Air from a ski trainer's fan leaves all round, through a gap that this part must guard. The datum is the fan's axis and the middle plane of the gap. Two case halves leave 50 mm between their rims. Each rim has a groove 6 mm deep, 222.9 mm in radius, with ribs close behind it. Four hoods, each 54 mm wide, cover the gap in places, and under one of them a rib 2 mm thick crosses the groove. Blades spin at 177 mm radius. Fingers must be kept out to ISO 13857, and a push of 50 N must not reach the blades. The air inlet has 21,000 mm² open, which the outlet should exceed. Moulded case sizes vary. Dry rooms, sweat; 15,000 a year.

The guard is a band of stainless steel 304, 0.8 mm thick, which resists sweat and keeps its webs thin. It is 61.6 mm wide, so 5.8 mm of each edge sits in a groove, backed by the ribs.

Two rows of 168 slots, each 4 × 21 mm, give 28,200 mm² of opening. About 24,500 mm² of it lies clear of the hoods, still more than the inlet. A 4 mm slot stops a fingertip, and the blades are 45 mm further in. The webs, 4 mm between slots and 3 mm between rows, are far wider than the sheet is thick, so the strip punches cleanly.

It is punched flat, then rolled to 222.7 mm outer radius and left open. The band spans 357 degrees; its ends stop 12 mm apart under one hood, either side of the rib. An open band follows whatever diameter the mouldings have, and needs no weld or screw.

The part in FreeCAD (millimetres):

```python
"""Screen."""

import FreeCAD as App
import Part
from FreeCAD import Vector

SCREEN_R, SCREEN_T, SCREEN_W = 222.7, 0.8, 61.6
SLOTS, SLOT_W, SLOT_L, SLOT_ROWS = 168, 4, 21, (-12, 12)
SLOT_ARC, SCREEN_ARC = 348, 357  # degrees of slots, and of strip

Z_AXIS = Vector(0, 0, 1)

section = Part.makePolygon(
    [
        Vector(SCREEN_R - SCREEN_T, 0, -SCREEN_W / 2),
        Vector(SCREEN_R, 0, -SCREEN_W / 2),
        Vector(SCREEN_R, 0, SCREEN_W / 2),
        Vector(SCREEN_R - SCREEN_T, 0, SCREEN_W / 2),
        Vector(SCREEN_R - SCREEN_T, 0, -SCREEN_W / 2),
    ]
)
screen = Part.Face(section).revolve(Vector(0, 0, 0), Z_AXIS, SCREEN_ARC)

slot_step = SLOT_ARC / SLOTS
first_slot = (SCREEN_ARC - SLOT_ARC + slot_step) / 2
slots = []
for z in SLOT_ROWS:
    slot = Part.makeBox(
        4, SLOT_W, SLOT_L, Vector(SCREEN_R - 2, -SLOT_W / 2, z - SLOT_L / 2)
    )
    for i in range(SLOTS):
        slots.append(slot.rotated(Vector(0, 0, 0), Z_AXIS, first_slot + i * slot_step))
screen = screen.cut(slots)

result = screen
Part.show(result)
```
